A thin steel rotor shaft has to drive a much thicker propeller hub on a toy aircraft. This part joins them. Datum: the top face of the shaft's upper bearing.

- Shaft: 1.96 mm across up to 5.9 mm, then a knurl of 1.76 mm mean diameter from 6.2 to 13.2 mm, where it ends.
- The part rests on the bearing when the aircraft stands, and must then turn freely.
- A fixed 5.2 mm hole surrounds it from 0.2 to 1.2 mm.
- Propeller hub: its floor lies at 20.7 mm, with a socket below it that is 3.68 mm across at the top and widens by 0.6 degrees a side over 15.5 mm. Flats 3.08 mm apart fill its top 6.2 mm.
- A 1.4 mm screw enters 3.8 mm through that floor and is driven again at each propeller change.
- Torque up to 9.7 mN m, lift 0.75 N.
- 800,000 a year.

Nylon suits all three jobs here: it grips a knurl without cracking, holds a thread-forming screw through several propeller changes, and slides on the bearing. I injection mould it in PA6 as a slim cone 20.65 mm long, about 4 mm across at the foot and 3.6 mm at the top. The cone is also the mould's draft, and it centres the hub.

The bore has three steps. The lowest, 2.02 mm, slips over the shaft and guides it in. The middle one is 1.68 mm, 0.08 under the knurl, and carries the torque: 9.7 mN m at 0.88 mm radius is 11 N, spread over more than 6 mm of length. The top one is a 1.1 mm pilot for the screw.

Two flats, 3 mm apart, turn the propeller. They start 1 mm above the shaft's end, so the wall around the press fit stays full where it is stretched.

CAD program (CadQuery, mm):

```python
"""Propeller sleeve. The bearing's top face, from which the brief measures, lies at z = 6.8."""

import math
import cadquery as cq

GEAR_Z = -13.3
SHAFT_D = 1.96
SHAFT_TIP = 1.76
TIP_FROM = 26.3
SHAFT_LENGTH = 33.3
KNURL_GRIP = 0.08
SLEEVE_D, SLEEVE_Z, SLEEVE_TOP, SLEEVE_FLATS, FLAT_LENGTH = 3.9, 6.85, 27.5, 3, 6.5


def post(d, low, high, draft=0.6):
    """A round boss, pin or hole, d across at its top, that widens downward by its draft."""
    height = high - low
    foot = d / 2 + height * math.tan(math.radians(draft))
    return cq.Workplane(obj=cq.Solid.makeCone(foot, d / 2, height, cq.Vector(0, 0, low)))


def sleeve_body(draft=0.6):
    """The sleeve's outside: a slim taper with two driving flats."""
    top, flats = SLEEVE_TOP + 0.1, SLEEVE_TOP - FLAT_LENGTH
    inner = SLEEVE_FLATS / 2
    foot = inner + (top - flats) * math.tan(math.radians(draft))
    flat = (
        cq.Workplane("YZ")
        .polyline([(inner, top), (4, top), (4, flats), (foot, flats)])
        .close()
        .extrude(3, both=True)
    )
    return post(SLEEVE_D - 0.3, SLEEVE_Z, SLEEVE_TOP).cut(flat).cut(flat.mirror("XZ"))


slip, grip, step, end = SHAFT_D / 2 + 0.03, (SHAFT_TIP - KNURL_GRIP) / 2, GEAR_Z + TIP_FROM, GEAR_Z + SHAFT_LENGTH
bore = (
    cq.Workplane("XZ")
    .polyline([
        (0, SLEEVE_Z),
        (slip + 0.2, SLEEVE_Z),
        (slip + 0.05, SLEEVE_Z + 0.3),
        (slip, step),
        (grip, step + 0.4),
        (grip, end),
        (0.55, end),
        (0.55, SLEEVE_TOP),  # pilot 1.1 for the screw
        (0, SLEEVE_TOP),
    ])
    .close()
    .revolve(360, (0, 0, 0), (0, 1, 0))
)

sleeve = sleeve_body().faces(">Z").edges().chamfer(0.2).cut(bore)

result = sleeve
```
